- Carries a track's idler wheel and swings on a fixed post to tension the belt, through about 61°.
- Datum: idler axis and track mid-plane, outward positive. Two 65 × 85 × 10 mm bearings sit with their outer faces at ±37 mm.
- The post, 19.95 mm in diameter, stands 18 mm from the idler axis. Free length on it is 126 mm, ±63. It takes a 20 × 23 × 15 mm lined bush and a 20 × 26 × 4 mm seal at each end.
- A strut pushes on a 10 × 60 mm dowel, 30 mm from the post on the far side of the idler axis. The strut's eye, 28 mm across, is centred at +51 mm. A 4 mm spacer lies either side of its 14 mm ball, and the dowel may reach +62 mm.
- Worst load: 5 kN from the idler, 3 kN at the dowel.
- Mud and water; 400 a year.

The bores for post and dowel both lie inside the 65 mm journal's circle, so the part can start as a plain turned bar of aluminium 6061. The 65 mm journal takes both bearings, between a 71 mm head at one end and a circlip groove at the other.

It is 125.5 mm long, for 0.25 mm of play at each end of the post. Spreading the bushes to its ends keeps the idler square to the belt.

The strut needs the space outside +40 mm. There the head is milled away, leaving a 3 mm flange for the bearing and a 30 mm boss round the post. The strut's eye passes that boss by 30 − 14 − 15 = 1 mm.

The dowel is pressed 38 mm deep into a reamed hole, which spreads the strut's moment. Post and dowel bores are reamed in a jig, since their spacing sets the lever. The price of an 18 mm throw inside this journal is a wall of only 1.5 mm between the post's bore and the circlip groove, and no more outside the inner seal.

CAD program (CadQuery, mm):

```python
"""Eccentric. Carries the idler. Its head is cut down to a boss round the post, which leaves room for the crank pin and the strut."""

import math
import cadquery as cq

DRILL_POINT = 140
LEAD_IN = 0.5
PIN = 20
LINER, PIVOT_SEAL = (PIN, 23, 15), (PIN, 26, 4)  # ISO 3547, lined with PTFE; one of each at both ends of a pivot
BUSH = 30
FRAME_HALF = 63
SLEEVE_PLAY = 0.25
THROW = 18
CRANK_R = 30
CRANK_PIN = (10, 60)
IDLER_BEARING = (65, 85, 10)
IDLER_CLIP_GROOVE = (62, 2.65)
IDLER_HALF = 37
ECCENTRIC_HALF, ECCENTRIC_HEAD, ECCENTRIC_FACE = FRAME_HALF - SLEEVE_PLAY, 71, IDLER_HALF + 3
CRANK_PIN_Z = FRAME_HALF - 1 - CRANK_PIN[1]
CRANK_HOLE = ((CRANK_PIN[0], ECCENTRIC_FACE - CRANK_PIN_Z), (CRANK_PIN[0] - 0.2, ECCENTRIC_FACE - CRANK_PIN_Z + 0.5))


def revolved(points, origin=(0, 0, 0)):
    """Half section through (r, z) points, revolved about the vertical through the origin."""
    return cq.Workplane("XZ", origin=origin).polyline(points).close().revolve(360, (0, 0, 0), (0, 1, 0))


def drilled(*steps):
    """A blind hole down from the crank pin's place: (diameter, depth) steps, ending in the drill's point."""
    wall, top = [], 0
    for d, depth in steps:
        wall += [(d / 2, -top), (d / 2, -depth)]
        top = depth
    point = steps[-1][0] / 2 / math.tan(math.radians(DRILL_POINT / 2))
    return revolved([(0, 0), *wall, (0, -top - point)], (CRANK_R - THROW, 0, ECCENTRIC_FACE))


def pivot_bore(half, c=0.3):
    """The inside of a pivot, from +z to -z: a seat for each seal, and between them the bore for the liners."""
    seal, liner, floor = PIVOT_SEAL[1] / 2, LINER[1] / 2, half - PIVOT_SEAL[2]
    upper = [(0, half), (seal - c, half), (seal, half - c), (seal, floor), (liner + c, floor), (liner, floor - c)]
    lower = [(r, -z) for r, z in reversed(upper)]
    return revolved(upper + lower, (-THROW, 0, 0))


def eccentric_blank():
    seat, groove, head = IDLER_BEARING[0] / 2 - 0.01, IDLER_CLIP_GROOVE[0] / 2, ECCENTRIC_HEAD / 2
    clip = -IDLER_HALF - IDLER_CLIP_GROOVE[1]
    return revolved([
        (0, -ECCENTRIC_HALF), (seat - LEAD_IN, -ECCENTRIC_HALF), (seat, -ECCENTRIC_HALF + LEAD_IN),
        (seat, clip), (groove, clip), (groove, -IDLER_HALF), (seat, -IDLER_HALF), (seat, IDLER_HALF),
        (head, IDLER_HALF), (head, ECCENTRIC_FACE), (0, ECCENTRIC_FACE),
    ])


boss = (
    cq.Workplane("XY", origin=(-THROW, 0, ECCENTRIC_FACE))
    .circle(BUSH / 2)
    .extrude(ECCENTRIC_HALF - ECCENTRIC_FACE)
)

result = (
    eccentric_blank()
    .union(boss)
    .cut(pivot_bore(ECCENTRIC_HALF))
    .cut(drilled(*CRANK_HOLE))
)
```
